The deck of a mobile platform is divided into panels, and this one covers the bay at each end. Instruments stand on it and must not slide when the platform brakes.

x is measured from the platform's middle toward the end, y across.
- The bay runs from a seam at x = 187.5 mm to the deck's edge at 375, and between seams at y = ±187.5.
- The 20 mm wide rails below are centred on x = 195, x = 365 and y = ±195. They take M5 screws anywhere.
- The centre panel has a tab 120 mm wide at y = 0, which reaches 15 mm into this bay.
- The side panels leave notches 100 mm wide and 15 mm deep, centred on x = 282, for this panel.
- Seams, tabs and notches are given to the middle of the gap; each panel stays 0.4 mm back from there.
- Neighbouring panels are 3 mm thick.
- Load: 10 kg on any spot.
- 20 a year.

Each rail is shared by two panels, and a straight seam would leave only about 2 mm of this one resting on the side rails. Tabs solve that: two of mine reach across the side seams, past the rails' middle lines, and a notch lets in the centre panel's tab. Every panel can then be screwed to the same row of slots. I leave 0.8 mm between neighbours.

The sheet is 3 mm 5052-H32, level with the other panels. Between the rails it spans 150 mm, and 98 N bends it by only 0.2 mm, so it needs no rib.

For grip I emboss lugs 1 mm high, leaning one way and the other in turn. This is done on a turret punch in a larger blank. The outline is routed afterwards, so the pattern runs out cleanly through the edges. Near the six 5.5 mm screw holes a lug is shortened or left out, so the heads sit flat. The edges are chamfered.

Bare lugs would hold rubber feet only. A hard foot slides on their flat tops as it would on plain sheet, where its friction may be only 0.2 to 0.3. An emergency stop slows the fully loaded platform by almost 4 m/s² once the brakes bite, which takes a friction of 0.4. A light one stops harder, until its wheels slip: their polyurethane rollers grip a floor with about 0.7 and stand at 45°, which leaves 0.7 x 0.71 = 0.5 for braking. So I have the top coated with polyurethane deck paint full of rubber granules, about 0.5 mm thick, on which dry plastic or metal feet find 0.6 or more. A 12 mm circle round each screw hole is masked, so the heads still sit on metal, and the chamfers and the underside stay bare. The paint wears first on top of the lugs, and must be renewed when metal shows there.

CAD program (build123d, mm):

```python
"""Deck end panel."""

import math
from build123d import *

EDGE_BREAK = 0.3  # chamfer round the panel, which is too large to tumble
M5_CLEAR = 5.5
DECK = 750
DECK_T = 3
EDGE = DECK / 2
SEAM, SEAM_GAP = DECK / 4, 0.8
TAB, CENTRE_TAB, END_TAB, END_TAB_X, PANEL_R = 15, 120, 100, 282, 2
CENTRE_SCREW, STRIP_SCREW_X, END_SCREW_Y = 40, 146, 123
LUG_PITCH, LUG_L, LUG_W, LUG_H = 28.5, 22, 3, 1  # flat top of a tread lug; the plate is embossed rather than rolled, then cut
HALF_LUG_L, LUG_TO_SCREW = 10, 8.5  # a lug stops short of a screw's head
FIRST_LUG_X, FIRST_LUG = 7, EDGE - 11.5  # where the pattern starts
BAR = 20
OUTER = EDGE - BAR / 2
INNER = SEAM + TAB / 2
UP = (Align.CENTER, Align.CENTER, Align.MIN)
SIDES = (1, -1)


def mirrored(*points):
    """Each point in all four quadrants."""
    return sorted({(sx * x, sy * y) for x, y in points for sx in SIDES for sy in SIDES})


def turned(point, degrees):
    c, s = math.cos(math.radians(degrees)), math.sin(math.radians(degrees))
    return (point[0] * c - point[1] * s, point[0] * s + point[1] * c)


STRIP_SCREWS = [(s * x, y) for s in SIDES for x in (STRIP_SCREW_X, OUTER) for y in (INNER, OUTER)]
END_PANEL_SCREWS = [(x, s * y) for s in SIDES for x, y in ((INNER, END_SCREW_Y), (OUTER, END_SCREW_Y), (END_TAB_X, INNER))]
CENTRE_PANEL_SCREWS = mirrored((CENTRE_SCREW, INNER), (INNER, CENTRE_SCREW))


def strip_outline():
    inside = SEAM + SEAM_GAP / 2
    with BuildSketch() as flat:
        with Locations((0, (inside + EDGE) / 2)):
            Rectangle(DECK, EDGE - inside)
        with Locations((0, inside)):
            Rectangle(CENTRE_TAB + SEAM_GAP, 2 * TAB, mode=Mode.SUBTRACT)
            with GridLocations(2 * END_TAB_X, 0, 2, 1):
                Rectangle(END_TAB + SEAM_GAP, 2 * TAB, mode=Mode.SUBTRACT)
        fillet(flat.vertices(), PANEL_R)
    return flat.sketch


def end_panel_outline():
    inside, width = SEAM + SEAM_GAP / 2, 2 * SEAM - SEAM_GAP
    with BuildSketch() as flat:
        with Locations(((inside + EDGE) / 2, 0)):
            Rectangle(EDGE - inside, width)
        with Locations((END_TAB_X, 0)):
            Rectangle(END_TAB - SEAM_GAP, width + 2 * TAB)
        with Locations((inside, 0)):
            Rectangle(2 * TAB, CENTRE_TAB + SEAM_GAP, mode=Mode.SUBTRACT)
        fillet(flat.vertices(), PANEL_R)
    return flat.sketch


def centre_panel_outline():
    width = 2 * SEAM - SEAM_GAP
    with BuildSketch() as flat:
        Rectangle(width, width)
        Rectangle(CENTRE_TAB - SEAM_GAP, width + 2 * TAB)
        Rectangle(width + 2 * TAB, CENTRE_TAB - SEAM_GAP)
        fillet(flat.vertices(), PANEL_R)
    return flat.sketch


PANELS = {
    "Deck strip": (strip_outline, STRIP_SCREWS, (FIRST_LUG_X, FIRST_LUG)),
    "Deck end panel": (end_panel_outline, END_PANEL_SCREWS, (FIRST_LUG, 0)),
    "Deck centre panel": (centre_panel_outline, CENTRE_PANEL_SCREWS, (0, 0)),
}


def tread_lugs(name):
    """(x, y, angle, length) of each lug: rows that lean one way and the other in turn, and run out through the edges. Where a screw is in the way, half a lug stands, or none if neither half clears it."""
    outline, screws, (x0, y0) = PANELS[name]
    box, steps, lugs = outline().bounding_box(), round(2 * DECK / LUG_PITCH), []

    def clear(x, y, angle, length):
        offsets = [turned((sx - x, sy - y), -angle) for sx, sy in screws]
        return all(math.hypot(max(abs(u) - (length - LUG_W) / 2, 0), v) > LUG_TO_SCREW for u, v in offsets)

    for row in range(-steps, steps):
        for column in range(-steps + (steps + row) % 2, steps, 2):
            x, y, angle = x0 + column * LUG_PITCH / 2, y0 + row * LUG_PITCH / 2, 45 if row % 2 else -45
            if max(box.min.X - x, x - box.max.X, box.min.Y - y, y - box.max.Y) < LUG_L / 3:
                u, v = turned(((LUG_L - HALF_LUG_L) / 2, 0), angle)
                choices = [(x, y, angle, LUG_L)] + [(x + s * u, y + s * v, angle, HALF_LUG_L) for s in SIDES]
                lugs += [lug for lug in choices if clear(*lug)][:1]
    return lugs


def lug_faces(length):
    """The foot of a lug, then its flanks and top."""
    with BuildPart() as lug:
        with BuildSketch():
            SlotOverall(length + 2 * LUG_H, LUG_W + 2 * LUG_H)
        extrude(amount=LUG_H, taper=45)
    return lug.faces().sort_by(Axis.Z)


name = "Deck end panel"

outline, screws, _ = PANELS[name]
box = outline().bounding_box()
with BuildPart() as plain:
    with Locations(box.center()):
        Box(box.size.X + 2 * LUG_L, box.size.Y + 2 * LUG_L, DECK_T, align=UP)
    with Locations(*screws):
        Hole(M5_CLEAR / 2)
under, *faces, top = plain.faces().sort_by(Axis.Z)
lugs, forms = tread_lugs(name), {length: lug_faces(length) for length in (LUG_L, HALF_LUG_L)}
for skin, z in ((under, 0), (top, DECK_T)):
    places = [(Location((x, y, z), angle), forms[length]) for x, y, angle, length in lugs]
    faces.append(Face(skin.outer_wire(), [*skin.inner_wires(), *[at * form[0].outer_wire() for at, form in places]]))
    faces += [at * face for at, form in places for face in form[1:]]
with BuildPart() as rim:
    extrude(outline(), amount=DECK_T + LUG_H + EDGE_BREAK)
    chamfer(rim.edges().group_by(Axis.Z)[-1], LUG_H + 2 * EDGE_BREAK)
    chamfer(rim.edges().group_by(Axis.Z)[0], EDGE_BREAK)
with BuildPart() as panel:
    add(Solid(Shell(faces)), clean=False)
    add(rim.part, clean=False, mode=Mode.INTERSECT)

result = panel.part  # its top is then coated with rubber-granule paint, except round the screw holes
```
